The lower skirt of a delivery robot floats, and serves as its bumper. Four of these parts hang it from rubber mounts.

- Datum: axis of the skirt's hem screw; x outward, z up from the floor, mm.
- Skirt: M5 thread facing down in a lug at z 42. Shims, nominally 4 mm in all, go beneath the lug.
- Rubber mount: 15 diameter, top at z 138, M4 thread at x -53.
- Switch leaf: a spring strip 20 wide, lying in the upright plane x -23, centred at z 121, with two M3 screws 16 apart driven from the robot's middle.
- Stop pad: rubber, 30 wide, 14 high, 5 thick, in the same plane at z 103. It meets the base plate after 16 mm of travel.
- Load: up to 130 N pushed inward at the hem, taken at the pad.
- Nothing below z 25. Mopped floors.
- 800 a year.

Mount, switch leaf, stop pad and hem lie one below another, so one bent strip can serve all four. It is 4 mm S235, 30 mm wide like the pad, laser-cut, bent twice and zinc-plated against mop water.

The top flange rests on the rubber mount. The leg drops with its inner face at x -23, where leaf and pad sit flat. The foot turns outward under the lug with its upper face at z 38, leaving the 4 mm for shims. Its underside is at z 34, so even the screw head stays above z 25.

The leaf's two M3 threads are tapped in the leg itself, which at 4 mm is thick enough; loose nuts behind it would be hard to reach.

If one bracket takes the whole 130 N, the lever from the middle of the foot to the middle of the pad is 67 mm. That gives 8.7 N m, or 109 MPa in the leg, under half the steel's yield.

CAD program (CadQuery, mm):

```python
"""Hem bracket."""

import cadquery as cq

HEM_Z = 42
BASE_Z = 100
BASE_T = 8
BASE_TOP = BASE_Z + BASE_T
PLATE = 4
HEM_LEG, HEM_W = -23, 30  # inner face of the bracket's leg, and its width
SHIM, SHIMS = (18, HEM_W, 1), 4  # none to eight under each lug set the seam's gap, whatever the moulding's height
HEM_FOOT_Z, HEM_FOOT_R = HEM_Z - SHIMS * SHIM[2], 8
MOUNT_AT = -53
MOUNT_H = 30
MOUNT_TOP = BASE_TOP + MOUNT_H
MICRO = (27.8, 15.9, 10.3)
MICRO_SPACER = 8
LEAF_SCREWS = 16
LEAF_Z = BASE_TOP + MICRO_SPACER + MICRO[2] / 2
HEM_BRACKET = [(MOUNT_AT - 9, MOUNT_TOP + 2), (HEM_LEG + 2, MOUNT_TOP + 2), (HEM_LEG + 2, HEM_FOOT_Z - 2), (SHIM[0] / 2, HEM_FOOT_Z - 2)]
BEND_R = 1.5 * PLATE

start, top, bottom, end = HEM_BRACKET
path = (
    cq.Workplane("XZ")
    .moveTo(*start)
    .lineTo(top[0] - BEND_R, top[1])
    .tangentArcPoint((BEND_R, -BEND_R))
    .lineTo(bottom[0], bottom[1] + BEND_R)
    .tangentArcPoint((BEND_R, -BEND_R))
    .lineTo(*end)
)

bracket = (
    cq.Workplane("YZ", origin=(start[0], 0, start[1]))
    .rect(HEM_W, PLATE)
    .sweep(path)
    .edges("|Z")
    .edges("<X or >X")
    .fillet(HEM_FOOT_R)
)

mount_hole = cq.Workplane("XY", origin=(MOUNT_AT, 0, MOUNT_TOP)).circle(4.5 / 2).extrude(PLATE)
foot_hole = cq.Workplane("XY", origin=(0, 0, HEM_FOOT_Z)).circle(6 / 2).extrude(-PLATE)
leaf_holes = (
    cq.Workplane("YZ", origin=(HEM_LEG, 0, LEAF_Z))
    .rarray(LEAF_SCREWS, 1, 2, 1)
    .circle(3 / 2)  # M3
    .extrude(PLATE)
)

result = bracket.cut(mount_hole).cut(foot_hole).cut(leaf_holes)
```
